Stacked 110 mm long, these sheets form the stator core of an eight-pole, three-phase motor that reaches 6,000 rpm, or 400 Hz. On the common axis, the stack sits in an aluminium housing bored to 100.0 mm, with a keyway 4.3 mm wide reaching 51.8 mm out; a rotor 56 mm across turns inside it with 1.54 mWb a pole. The winding has twelve coils of 1.0 mm wire, each with its two sides in two separate slots, and the wires are laid in from the bore. The housing's grip must pass 32 N m even at 130 °C, where it has loosened by about 0.13 mm on the diameter. One motor takes 220 sheets, which makes 1.1 million a year.

Twelve coils with two sides each need 24 slots. At 400 Hz the core must be thin, insulated sheet, so 0.5 mm M400-50A with an insulating coat is used. At 1.1 million a year a progressive die pays for itself.

The outside is 100.18 mm. Of that 0.18 mm of interference, 0.05 mm is left at 130 °C, and that alone carries the torque. The 4 mm key has play in its way and only sets the angle. The 57 mm bore leaves 0.5 mm to the rotor.

The teeth are 4 mm wide with parallel sides, so their flux density stays even along their length. Behind the slots 6.7 mm of yoke remain. Half a pole's flux, 0.77 mWb, through 6.7 by 110 mm gives about 1.05 T. The slot mouths are 2.2 mm wide, so a 1.0 mm wire slips in easily while the tooth tips still hold a closing wedge.

CAD program (CadQuery, mm):

```python
"""Stator sheet."""

import math
import cadquery as cq

SHRINK = 0.18
RAW_BORE = 97
STATOR_D = 100
STATOR_BORE = 57
STATOR_SHEET_T = 0.5
SLOTS, TOOTH_W, SLOT_MOUTH, SLOT_LIP, SLOT_TOP, SLOT_BOTTOM, SLOT_R = 24, 4, 2.2, 29.3, 30.3, 43.3, 1
SLOT_PITCH = 360 / SLOTS
KEY_W = 4
KEY_R = 51.2


def both_sides(half):
    """A closed outline from its half on the plus side of y."""
    return [(x, -y) for x, y in half] + half[::-1]


def stator_key(width, reach):
    """The key under the stator."""
    root = 1 - RAW_BORE / 2
    return (
        cq.Workplane("XY")
        .moveTo(0, (root - reach) / 2)
        .rect(width, reach + root)
        .extrude(STATOR_SHEET_T)
        .edges("|Z and <Y")
        .fillet(0.5)
    )


def slot_half_width(radius):
    half = math.radians(SLOT_PITCH / 2)
    return radius * math.tan(half) - TOOTH_W / 2 / math.cos(half)


SLOT = both_sides([
    (STATOR_BORE / 2 - 1, SLOT_MOUTH / 2),
    (SLOT_LIP, SLOT_MOUTH / 2),
    (SLOT_TOP, slot_half_width(SLOT_TOP)),
    (SLOT_BOTTOM, slot_half_width(SLOT_BOTTOM)),
])

slot = (
    cq.Workplane("XY")
    .polyline(SLOT)
    .close()
    .extrude(STATOR_SHEET_T)
    .edges("|Z and >X")
    .fillet(SLOT_R)
)
slots = (
    cq.Workplane("XY")
    .polarArray(0, SLOT_PITCH / 2, 360, SLOTS)
    .eachpoint(lambda loc: slot.val().moved(loc))
)

sheet = (
    cq.Workplane("XY")
    .circle((STATOR_D + SHRINK) / 2)
    .circle(STATOR_BORE / 2)
    .extrude(STATOR_SHEET_T)
    .union(stator_key(KEY_W, KEY_R))
    .cut(slots)
)

result = sheet
```
